- Carries 500 A from a cable lug to a busbar, and sets the lug over the next bar, where there is room for it.
- Datum: front face of its own bar, 50 wide, at the middle of the joint. The next bar's middle is 75 away, its face level with the datum; keep at least 20 of air above it.
- The lug bolts down with M12 at 45 N·m, 75 from the datum. Its cable passes 60 above the bars, and runs about 15 above the lug's palm. It may come from either side; the barrel can hang slightly below the palm.
- On the bar: two M10 screws at 40 N·m, 62 apart across the reach, with 25 mm washers, tightened from the front.
- A short circuit pushes the lug sideways with 2,150 N.
- 2,000 a year.

The cable's height puts the lug's seat at 45. From there an arm runs back to a foot on the bar, with a screw on each side of it, where the cable doesn't cover them. Seen from the end that is a tee, so I saw 117 mm lengths from an extruded tee in 6101-T6, mill the rest and tin it.

The arm is 35 × 15, or 525 mm², about 1 A/mm². Milling out 25 beneath it leaves that much air over the next bar. Its back is 5 lower than the seat, so the barrel can pass over it. Under the seat 20 of metal remain for the M12 thread.

The foot is 88 × 40: two 25 mm washers just fit beside the arm. The fault twists it with 2,150 × 75 = 161 N·m. The screws clamp with about 20 kN each, and friction of 0.2 at 31 mm from the middle holds 248.

The model, in build123d:

```python
"""Feeder riser. Its foot stands on the bar at the origin; the lug's seat stands above its back, which the barrel passes over."""

from build123d import *

BAR_PITCH = 75
FEEDER = 12
RISER_REACH = BAR_PITCH
RISER_WIDTH, RISER_HIGH = 35, 45
RISER_FOOT, RISER_SEAT = 40, 44  # lengths of its faces for the bar and for the lug's palm
RISER_GAP, RISER_ARM = 25, 15  # air under the arm, and the arm's thickness
RISER_FLANGE, RISER_FLANGE_THICK, RISER_ROOT = 88, 10, 1
JOINT = 10
JOINT_PITCH = 62
CLEARANCE = {6: 6.6, 8: 9, 10: 11, 12: 13}  # ISO 273
EDGE_BREAK = 0.3  # at the mouths of holes and on turned edges
FLIP = Rot(180, 0, 0)


def mouths(part):
    """The edges of all holes through a flat piece."""
    return [edge for face in part.faces().filter_by(Plane.XY) for wire in face.inner_wires() for edge in wire.edges()]


def riser_section(stock=0):
    """An extruded tee that stands on its flange, with so much stock on both contact faces."""
    with BuildSketch(mode=Mode.PRIVATE) as tee:
        with Locations((0, -stock)):
            Rectangle(RISER_FLANGE, RISER_FLANGE_THICK + stock, align=(Align.CENTER, Align.MIN))
            Rectangle(RISER_WIDTH, RISER_HIGH + 2 * stock, align=(Align.CENTER, Align.MIN))
        fillet(tee.vertices().group_by(Axis.Y)[1], RISER_ROOT)
    return tee.sketch


heel, back = RISER_FOOT / 2, RISER_GAP + RISER_ARM
step, tip = RISER_REACH - RISER_SEAT / 2, RISER_REACH + RISER_SEAT / 2
with BuildPart() as riser:
    with BuildSketch(Plane.YZ.offset(-heel)):
        add(riser_section())
    extrude(amount=heel + tip)
    with BuildSketch(Plane.XZ):
        with Locations((heel, 0)):
            Rectangle(tip - heel, RISER_GAP, align=Align.MIN)
        with Locations((-heel, back)):
            Rectangle(heel + step, RISER_HIGH - back, align=Align.MIN)
    extrude(amount=RISER_FLANGE / 2, both=True, mode=Mode.SUBTRACT)
    with Locations((RISER_REACH, 0, RISER_HIGH)):
        Hole(FEEDER / 2)
    chamfer(mouths(riser.part), EDGE_BREAK)
    with Locations(FLIP), GridLocations(0, JOINT_PITCH, 1, 2):
        CounterSinkHole(CLEARANCE[JOINT] / 2, CLEARANCE[JOINT] / 2 + EDGE_BREAK, counter_sink_angle=90)

result = riser.part
```
